A catch that holds a server rail to its post needs a spring to keep it up, and one piece should fit both left and right rails, 200,000 a year. It mounts on a plastic pad 10.6 mm wide that begins 48 mm behind the post, with a 3 mm rivet at 53 mm and a 2.9 mm moulded peg at 62 mm, both on the centreline. The catch is 5 mm wide, centred 7.3 mm to one side or the other according to hand, and its lip, 4.4 to 7.5 mm behind the post, has its underside 9.1 mm above the pad and sinks 1.9 mm when a finger frees the rail; that finger should need well under 30 N, and the maker has no furnace.

Both hands can share one spring if it is symmetrical. So it has two arms, split by a slot, and whichever lies on the catch's side does the work.

The arms rise from the pad and end under the lip, where each is 9.7 mm wide and covers the whole catch. Along most of their length they are about 7.4 mm wide. In 0.8 mm strip, with about 43 mm free, that gives some 2.4 N/mm, so the 1.9 mm stroke adds only about 4.5 N to the preload. The preload comes from bending the arms further in the die than they sit when fitted. Bent only to the fitted shape, they would just touch the lip and not press on the catch at rest. So the free tips stand 3 mm higher than that, which gives about 7 N at rest and 12 N with the catch pressed. The model shows the leaf free, as it leaves the die. Its tips are also 0.7 mm further back than when fitted, because they swing forward as they go down. At fitting, both are pressed down to slip under the lip and under the plastic housing beside it, which holds down the idle arm.

Stainless 301 is bought hard, stamped and tumbled, and needs no heat treatment. The bend's inside radius is 3.2 mm, four thicknesses, because hard strip cracks in a tight one. The rivet holds the leaf down, and the peg keeps it from turning.

The model, in CadQuery:

```python
"""Leaf spring, free, as it leaves the die."""

import math

import cadquery as cq

RIVET_HOLE = 3.1
LEAF_T = 0.8
LEAF_BEND = 3.2
FLANGE_TOP = 26
LEAF_RIVET_Y = 53
LEAF_PEG_Y = 62
HOUSING_X = 19
PAD_TOP = 15
LEAF_RISE = 3  # the free tips stand this much higher than fitted, for preload
LEAF_SPRING = [(5.9, 23.7 + LEAF_RISE), (48, PAD_TOP + LEAF_T / 2, LEAF_BEND), (66, PAD_TOP + LEAF_T / 2)]
LEAF_SPRING_HALF = [(5.5, 66, 3.5), (5.5, 56, 8), (9.8, 33, 15), (10.3, 5.9, 0.5), (0.6, 5.9, 0.5), (0.6, 12, 1),
                    (2.4, 14, 1), (2.4, 30, 10), (1, 41, 0.9)]


def both_sides(half):
    return [(-c[0], *c[1:]) for c in half[::-1]] + half


def outline(corners):
    points = [c[:2] for c in corners]
    sketch = cq.Sketch().polygon(points + points[:1])
    for x, y, r in corners:
        sketch = sketch.reset().vertices(cq.selectors.NearestToPointSelector((x, y, 0))).fillet(r)
    return sketch.reset()


def band(corners, t, width):
    """A bent strip, from the corners of its middle line and the inside radius of its bend."""
    (y0, z0), (y1, z1, bend), (y2, z2) = corners
    slope = math.atan2(z0 - z1, y1 - y0)
    dy, dz = t / 2 * math.sin(slope), t / 2 * math.cos(slope)
    miter = t / 2 * math.tan(slope / 2)
    inside = (y1 + miter, z1 + t / 2)
    outside = (y1 - miter, z1 - t / 2)
    return (
        cq.Workplane("YZ")
        .polyline([(y0 - dy, z0 - dz), outside, (y2, z2 - t / 2),
                   (y2, z2 + t / 2), inside, (y0 + dy, z0 + dz)])
        .close()
        .extrude(width / 2, both=True)
        .edges(cq.selectors.NearestToPointSelector((0, *inside)))
        .fillet(bend)
        .edges(cq.selectors.NearestToPointSelector((0, *outside)))
        .fillet(bend + t)
    )


blank = (
    outline(both_sides(LEAF_SPRING_HALF))
    .push([(0, LEAF_RIVET_Y), (0, LEAF_PEG_Y)])
    .circle(RIVET_HOLE / 2, mode="s")
    .reset()
)

leaf = (
    cq.Workplane("XY")
    .placeSketch(blank)
    .extrude(FLANGE_TOP + LEAF_RISE)
    .intersect(band(LEAF_SPRING, LEAF_T, 2 * HOUSING_X))
)

result = leaf
```
